Please design the member that ties the two side walls of a tracked robot's hull together, low down. The walls' inner faces are 344 mm apart, and the member lies on the floor sheet between them.

Suspension pivots screw in through the walls, on an axis 15 mm above the floor's upper face. Each pivot's thread is in a square nut, 24 mm across and 13 mm thick, welded to the inside of the wall; the member has to fit around it. A wheel at full bump turns the wall by about 85 N m at this point.

An equipment plate rests on top and needs two M6 fixings, 127 mm either side of the middle, whose inserts have 9 mm bodies. The piece is welded in and painted with the hull. We need 500 a year.

A square tube does all of this with one saw cut at each end. With the pivot axis 15 mm above the floor, a 30 mm section centres on it. Its 1.5 mm wall leaves 27 mm inside, enough for the 24 mm nut.

Its section modulus would be (30⁴ − 27⁴) / 180 = 1,548 mm³ with sharp corners, and is 1,464 mm³ with its rounded ones, so 85 N m gives 58 MPa, and about 73 MPa where the holes weaken the top wall. That is low for S235, and a stronger steel would bring nothing.

The length is the full 344 mm between the walls, so both ends can be welded to them. Two 9 mm holes go through the top wall only, 127 mm from the middle, for M6 rivet nuts. A nut welded inside could not be reached. Before the rivet nuts go in, the same holes let hot air out during welding.

The part in build123d (millimetres):

```python
"""Cross tube. Its two holes vent it for welding, and take the rivet nuts. The origin is its middle, on the pivots' axis, 15 above the floor."""

from build123d import *

HULL_W, WALL = 350, 3
TUBE = 30
TUBE_WALL = 1.5
TUBE_NUT_X = 127
INNER_W = HULL_W - 2 * WALL
RIVET_NUT_D = 9
UP = (Align.CENTER, Align.CENTER, Align.MIN)


def ears(span, at=(0, 0)):
    return [(at[0] + i * span / 2, at[1]) for i in (-1, 1)]


with BuildPart() as tube:
    with BuildSketch(Plane.YZ):
        RectangleRounded(TUBE, TUBE, 2 * TUBE_WALL)
        RectangleRounded(TUBE - 2 * TUBE_WALL, TUBE - 2 * TUBE_WALL, TUBE_WALL, mode=Mode.SUBTRACT)
    extrude(amount=INNER_W / 2, both=True)
    with Locations(*ears(2 * TUBE_NUT_X)):
        Cylinder(RIVET_NUT_D / 2, TUBE, align=UP, mode=Mode.SUBTRACT)

result = tube.part
```
